All lines enter a robot through an opening in its cast base. Design the plate that closes the opening and carries the connections; where they sit on it is up to you.

Datum: the base's middle (x) and underside (z). The opening spans x = ±108 and z = 30 to 124. Its frame has M5 threads at x = −116, 0 and 116, at z = 22 and 131. A gasket lies between.

To be mounted from outside:
- power socket: cut-out 82 × 35, flange 113 × 43, M4 on 103 × 32
- signal socket: 23 mm hole, flange 35 square, M3 on a 40 mm circle
- air fitting, M10
- battery box: body 60 square with 5 mm corner radii, flange 66 × 86, M4 on 40 × 74

To be mounted inside: a circuit board, 84 × 52, on M3 pillars at 76 × 44, earthed through them.

Plugs get pulled by hand; dust and splashes must stay out. 150 a year.

Four units and a board have to share one opening, so the layout comes first. The battery box sits left of the middle. The power socket is at the upper right, with the board behind the free space below it. Signal socket and air fitting stand one above the other at the far left. The battery's and the socket's flanges are 2.5 mm apart.

The plate is 248 × 124 mm, which covers the opening and its screws. I cut it by laser from 4.76 mm S235, then drill and tap it. That thickness gives M4 screws over one diameter of thread, so sockets and battery box can be changed from outside without loose nuts. Steel also stays flat on the gasket when a plug is pulled, and earths the board through its pillars.

The battery's cut-out is 61 mm square, with 0.5 mm of play a side. Paint protects the plate, except in its threads and on an 8 mm circle round each pillar's hole inside, which are masked. Paint there would cut off the board's earth, and the plate's own, which comes through the screws of the power socket's earthed housing.

The pillars' four M3 holes come out in the open, where splashes would creep in along dry threads. So the pillars go in with thread sealant, and their shoulders on bare steel keep the earth. The laser leaves the outline sharp, right where hands pull plugs, so its edges are broken by 0.5 mm on both faces before painting. The cut-outs get no such chamfer: flanges cover them, and the battery's rests on only 2.5 mm of plate at each side.

The part in CadQuery (millimetres):

```python
"""Connector plate, as it stands on the base.

The brief's x is y here, to the right as seen from outside; z is the height over the base's underside.
The plate lies at x = 305.8 to 310.56, off the base's rear face (x = 305) by the squeezed gasket.
"""

from math import cos, radians, sin
import cadquery as cq


def polar(r, angle, at=(0, 0)):
    return at[0] + r * cos(radians(angle)), at[1] + r * sin(radians(angle))


def bolt_circle(d, count, start=0, at=(0, 0)):
    return [polar(d / 2, start + 360 * k / count, at) for k in range(count)]


def grid(us, vs):
    return [(u, v) for u in us for v in vs]


def both(half, middle=0):
    return middle - half, middle + half


CLEAR = {3: 3.4, 4: 4.5, 5: 5.5, 6: 6.6, 8: 9.0, 10: 11.0, 12: 13.5, 16: 17.5}  # ISO 273
SQUEEZED = 0.8
BASE_REAR = 305
PANEL_TAPS = grid((-116, 0, 116), (22, 131))
POWER_AT, SIGNAL_AT, AIR_AT, BATTERY_AT, BOARD_AT = (61, 104), (-86, 52), (-86, 100), (-31, 77), (56, 59)  # on the connector plate
POWER_CUTOUT = (82, 35)
POWER_SCREWS = (103, 32)
PANEL_T = 4.76
PLATE_BREAK = 0.5  # chamfer round the outline, on both faces
BATTERY_BOX = 60
BOARD_W = 84
BOARD_L = 52
PANEL_POWER = grid(both(POWER_SCREWS[0] / 2, POWER_AT[0]), both(POWER_SCREWS[1] / 2, POWER_AT[1]))
PANEL_SIGNAL = bolt_circle(40, 4, 45, SIGNAL_AT)  # M23 socket with a 35 mm flange
PANEL_BATTERY = grid(both(20, BATTERY_AT[0]), both(37, BATTERY_AT[1]))
PANEL_BOARD = grid(both(BOARD_W / 2 - 4, BOARD_AT[0]), both(BOARD_L / 2 - 4, BOARD_AT[1]))  # open outside: the pillars go in with thread sealant


def oblong(at, width, height, r):
    return (
        cq.Workplane("YZ", origin=(BASE_REAR + SQUEEZED + PANEL_T, 0, 0))
        .moveTo(*at)
        .rect(width, height)
        .extrude(-PANEL_T)
        .edges("|X")
        .fillet(r)
    )


# Hands meet the outline alone; flanges cover the windows
panel = oblong((0, 76), 248, 124, 8).faces("|X").edges().chamfer(PLATE_BREAK)

result = (
    panel
    .cut(oblong(POWER_AT, *POWER_CUTOUT, 2))
    .cut(oblong(BATTERY_AT, BATTERY_BOX + 1, BATTERY_BOX + 1, 4))
    .pushPoints([SIGNAL_AT]).hole(23)
    .pushPoints([AIR_AT]).hole(10.4)
    .pushPoints(PANEL_TAPS).hole(CLEAR[5])
    .pushPoints(PANEL_POWER + PANEL_BATTERY).hole(4)
    .pushPoints(PANEL_SIGNAL + PANEL_BOARD).hole(3)
)
```
